Operators of a gantry dispenser hang its 300 g hand pendant on the right column when they aren't teaching. The holder has to bring it forward, past the space in which the head moves.

- The column's front face is 26 mm wide, with M4 threads on its centreline, 185 and 211 mm above the bench.
- The pendant hangs by a handle bar, 8 mm deep and 5 mm high, with 7.5 mm free under it. The bar's middle belongs 212 mm in front of the column's face and 62.5 mm left of its centreline, its underside 366.5 mm above the bench.
- The pendant's back is 14 mm behind the bar's middle.
- The head sweeps everything higher than 222 mm above the bench, out to 156 mm in front of the column.
- Knocks must not unhook it. Someone may lean on it with 50 N, down or sideways.
- 300 a year.

Low under the head, then up in front of it: that path suits one bent plate. A foot on the column, a 40 mm high arm running forward and an upright with a hook come from a single laser-cut blank, powder coated. The arm's top is 218 mm above the bench, 4 mm under the head at its lowest.

A sideways lean is the hard case. In 4 mm steel the arm bends by 50 x 212³ / (3 x 210,000 x 213) = 3.5 mm, and its twist adds 50 x 168² x 195 / (80,000 x 853) = 4 mm at the hook; aluminium would give three times that. The foot sees 50 x 212 / 83 = 128 MPa across its screw holes, well inside S355.

The hook is the plate's own edge, bent forward. Its slot is 10 mm wide for the 8 mm bar, and a 2 mm lip keeps the pendant on when it's knocked. The nose tapers to 3 mm, so it finds its way under the handle. The upright stands 3 mm behind the pendant's back.

CAD program (FreeCAD, mm):

```python
"""Pendant hanger."""

import FreeCAD as App
import Part
from FreeCAD import Vector
from math import sqrt

LEFT = Vector(-1, 0, 0)
RIGHT = Vector(1, 0, 0)
FRONT = Vector(0, -1, 0)
BACK = Vector(0, 1, 0)


def grid(xs, ys, zs):
    """Every point with one of the xs, ys and zs; a single number stands for itself."""
    xs, ys, zs = ((v,) if isinstance(v, (int, float)) else v for v in (xs, ys, zs))
    return [Vector(x, y, z) for x in xs for y in ys for z in zs]


def pair(half, about=0):
    return (about - half, about + half)


CLEARANCE = {3: 3.4, 4: 4.5, 5: 5.5, 6: 6.6, 8: 9.0}
BASE_HALF = 234
COLUMN_Y = 158
PENDANT_AT, PENDANT_T = Vector(184.5, -40, 359), 28  # datum: the top of its back
HANDLE_H = 12.5
HANDLE_BAR = 5
HANDLE_Y = pair(4, -PENDANT_T / 2)
HANGER_T, HANGER_GAP, HANGER_ARM_X, HANGER_Z, HOOK_LIP = 4, 3, 222, (178, 218), 2  # under the head at its lowest setting
HOOK_SLOT, HOOK_NOSE, HOOK_TIP = 10, 7, 3
HANGER_SCREWS = grid(BASE_HALF + 13, COLUMN_Y, pair(13, sum(HANGER_Z) / 2))


def prism(points, way):
    """The polygon through the points, extruded by the vector way."""
    return Part.Face(Part.makePolygon(points + points[:1])).extrude(way)


def drilled(shape, points, way, d, depth):
    """The shape with a hole at each point of a face that looks along way."""
    return shape.cut([Part.makeCylinder(d / 2, depth, p, way * -1) for p in points])


def flange(start, end, outward, toward, high, t):
    """A leg bent up from a sheet's edge at a radius of t. start to end: where the bend begins, on the outer face;
    high: the leg's outside height."""
    def at(u, v):
        return start + outward * u + toward * v

    def middle(r):
        return at(r / sqrt(2), 2 * t - r / sqrt(2))

    profile = Part.Wire([
        Part.Arc(at(0, 0), middle(2 * t), at(2 * t, 2 * t)).toShape(),
        Part.makeLine(at(2 * t, 2 * t), at(2 * t, high)),
        Part.makeLine(at(2 * t, high), at(t, high)),
        Part.makeLine(at(t, high), at(t, 2 * t)),
        Part.Arc(at(t, 2 * t), middle(t), at(0, t)).toShape(),
        Part.makeLine(at(0, t), at(0, 0)),
    ])
    return Part.Face(profile).extrude(end - start)


def make_hanger():
    """Arm on the right column whose hook holds the pendant clear of the head; in the pendant's axes"""
    t, seat, front, back = HANGER_T, HANDLE_H - HANDLE_BAR, HANGER_GAP, HANGER_GAP + HANGER_T
    arm, wall, root = HANGER_ARM_X - PENDANT_AT.x, COLUMN_Y - PENDANT_AT.y, 1.5 * t
    low, high = (z - PENDANT_AT.z for z in HANGER_Z)
    slot, belly, lip = pair(HOOK_SLOT / 2, sum(HANDLE_Y) / 2), HOOK_LIP + 1, seat + HOOK_LIP
    tip, point = slot[0] - HOOK_NOSE, pair(HOOK_TIP / 2, (belly + lip) / 2)

    outline = [(-20, low), (arm - 2 * t, low), (arm - 2 * t, high), (20, high + 20), (20, HANDLE_H), (root, HANDLE_H), (root, -20), (-20, high)]
    sheet = prism([Vector(x, front, z) for x, z in outline], BACK * t)

    hook = flange(Vector(root, back, belly), Vector(root, back, HANDLE_H), LEFT, FRONT, back - tip, t)
    above = [(slot[1], HANDLE_H), (tip, HANDLE_H), (tip, point[1]), (slot[0] - 1, lip), (slot[0], lip), (slot[0], seat), (slot[1], seat)]
    below = [(tip, belly), (slot[0], belly), (tip, point[0])]
    hook = hook.cut([prism([Vector(-t, y, z) for y, z in notch], RIGHT * (2 * t)) for notch in (above, below)])

    side = flange(Vector(arm - 2 * t, front, low), Vector(arm - 2 * t, front, high), RIGHT, BACK, wall - 2 * t - front, t)
    foot = flange(Vector(arm - t, wall - 2 * t, low), Vector(arm - t, wall - 2 * t, high), BACK, RIGHT, 38, t)
    foot = drilled(foot, [p - PENDANT_AT for p in HANGER_SCREWS], BACK, CLEARANCE[4], t)
    return sheet.multiFuse([hook, side, foot]).removeSplitter()


result = make_hanger()
Part.show(result)
```
